- Holds a gearmotor, the shoulder bearing of a robot arm and an angle encoder, below a roof beam.
- Datum: shoulder axis; z = 0 at the face toward the arm, y up.
- Beam: seat at y = 133; two M8 screws 52 apart at z = 15.9, entering 14.6; two 5 mm dowels 28 apart at z = 7.5.
- Bearing 25 x 37 x 7, its arm-side face at z = 1.5. It alone must centre the arm; a hub collar of 27 turns in front of it.
- Gearhead at the far face: pilot 40 by 5, four M5 on a 52 circle.
- Encoder ring 24.5 across at z = 17 to 24. Its reader, 13 x 20 x 7, runs 0.5 from it on two M3 screws, 22 from the axis and 13 apart. The lead's 10 mm plug must go up into the beam at x = 10.5, z = 22.5.
- Load: 6.3 N m drive peak; 30 N m from a hand on the arm.
- 30 a year.

Bearing and gearhead have to share one axis, so I bore everything from the motor's side in one set-up. The diameters allow it: a 35 mm lip, the 37 mm seat, a 38 mm encoder chamber and a 40.3 mm pilot recess. That last one is loose, so the bearing centres the arm and the gearhead follows. A groove behind the bearing takes a retaining ring.

The plate is milled from 76.2 by 31.75 mm 6061 flat bar. Its thickness holds lip, bearing, ring, encoder and pilot in a row, and leaves 11.9 mm of metal on each side of the M8 threads.

The reader lies in a pocket at 45°, its floor at z = 17. An 11 mm bore runs 113 mm down from the top to meet it, wide enough for the plug. The M5 heads are sunk 5.2 mm into the arm side.

The model, in CadQuery:

```python
"""Motor plate."""

import cadquery as cq

PLATE_WIDTH = 76.2
PLATE_THICK = 31.75
PLATE_ABOVE = 133
PLATE_BELOW = 41
PLATE_LIP_D = 35
PLATE_LIP = 1.5
PLATE_SEAT_END = 13
PLATE_CHAMBER_D = 38
PILOT_DEPTH = 5.5
PILOT_FLOAT = 0.3  # the gearhead is centred by the shoulder bearing, not by its pilot
SHOULDER_BEARING = (25, 37, 7)  # 6805
BORE_CLIP = (39, 1.6, 1.44, 3.25)  # DIN 472 groove and its width; thickness and radial wall of the spiral ring in it
MOTOR_SCREW_CIRCLE = 52
MOTOR_SCREW_SINK = (9.5, 5.2)
SPARE_CIRCLE = 42
SPARE_DEPTH = 5
PLATE_SCREW_SPACING = 52
PLATE_SCREW_DEPTH = 20
DOWEL = (5, 12)
DOWEL_SPACING = 28
DOWEL_Z = 7.5
DOWEL_DEPTH = 8
CABLE_BORE = (11, 10.5, 22.5, 113)  # diameter, x, z and depth: the encoder's plug passes through it
READER_ANGLE = 45
READER_FLOOR = 17
READER_POCKET = (27.5, 22, 3.5)  # reach from the axis, width and corner radius
READER_SCREWS = (22, 13)  # from the axis, and apart
READER_SCREW_DEPTH = 6.5
GEARHEAD_PILOT = (40, 5)
PILOT_BORE = GEARHEAD_PILOT[0] + PILOT_FLOAT
EDGE = 0.5  # broken edges and lead-ins
PRESS = 0.02  # a seat for a dowel or key is this much under size
CLEAR = {3: 3.4, 4: 4.5, 5: 5.5, 6: 6.6, 8: 9}  # clearance holes


seat_d, seat_top = SHOULDER_BEARING[1], PLATE_LIP + SHOULDER_BEARING[2]
pilot_floor = PLATE_THICK - PILOT_DEPTH
reach, width, corner = READER_POCKET
dowel_d = DOWEL[0] - PRESS
top = cq.Plane(origin=(0, PLATE_ABOVE, 0), xDir=(1, 0, 0), normal=(0, 1, 0))

# lip, bearing seat, circlip groove, encoder chamber and gearhead pilot, all bored from the motor's side
main_bore = (
    cq.Workplane("XZ")
    .polyline([
        (0, 0), (PLATE_LIP_D / 2, 0), (PLATE_LIP_D / 2, PLATE_LIP), (seat_d / 2, PLATE_LIP),
        (seat_d / 2, seat_top), (BORE_CLIP[0] / 2, seat_top), (BORE_CLIP[0] / 2, seat_top + BORE_CLIP[1]), (seat_d / 2, seat_top + BORE_CLIP[1]),
        (seat_d / 2, PLATE_SEAT_END), (PLATE_CHAMBER_D / 2, PLATE_SEAT_END + (PLATE_CHAMBER_D - seat_d) / 2), (PLATE_CHAMBER_D / 2, pilot_floor),
        (PILOT_BORE / 2, pilot_floor), (PILOT_BORE / 2, PLATE_THICK - EDGE), (PILOT_BORE / 2 + EDGE, PLATE_THICK), (0, PLATE_THICK),
    ])
    .close()
    .revolve(360, (0, 0, 0), (0, 1, 0))
)

reader_pocket = (
    cq.Workplane("XY", origin=(0, 0, READER_FLOOR))
    .box(reach, width, PLATE_THICK, centered=(False, True, False))
    .edges("|Z")
    .fillet(corner)
    .rotate((0, 0, 0), (0, 0, 1), READER_ANGLE)
)
reader_screws = (
    cq.Workplane("XY", origin=(0, 0, READER_FLOOR))
    .pushPoints([(READER_SCREWS[0], side * READER_SCREWS[1] / 2) for side in (-1, 1)])
    .circle(3 / 2)
    .extrude(-READER_SCREW_DEPTH)
    .rotate((0, 0, 0), (0, 0, 1), READER_ANGLE)
)

plate = (
    cq.Workplane("XY", origin=(0, -PLATE_BELOW, 0))
    .box(PLATE_WIDTH, PLATE_ABOVE + PLATE_BELOW, PLATE_THICK, centered=(True, False, False))
    .cut(main_bore)
    .cut(reader_pocket)
    .cut(reader_screws)
)

# motor screws and spare holes
plate = (
    plate.copyWorkplane(cq.Workplane("XY"))
    .polarArray(MOTOR_SCREW_CIRCLE / 2, 0, 360, 4)
    .circle(CLEAR[5] / 2)
    .cutBlind(PLATE_THICK)
    .polarArray(MOTOR_SCREW_CIRCLE / 2, 0, 360, 4)
    .circle(MOTOR_SCREW_SINK[0] / 2)
    .cutBlind(MOTOR_SCREW_SINK[1])
    .polarArray(SPARE_CIRCLE / 2, 45, 360, 4)
    .circle(3 / 2)
    .cutBlind(SPARE_DEPTH)
)

# plate screws, dowels and cable bore, from the top end
plate = (
    plate.copyWorkplane(cq.Workplane(top))
    .pushPoints([(side * PLATE_SCREW_SPACING / 2, -PLATE_THICK / 2) for side in (-1, 1)])
    .hole(8, PLATE_SCREW_DEPTH)
    .pushPoints([(side * DOWEL_SPACING / 2, -DOWEL_Z) for side in (-1, 1)])
    .cskHole(dowel_d, dowel_d + 2 * EDGE, 90, depth=DOWEL_DEPTH)
    .pushPoints([(CABLE_BORE[1], -CABLE_BORE[2])])
    .hole(CABLE_BORE[0], CABLE_BORE[3])
)

result = plate
```
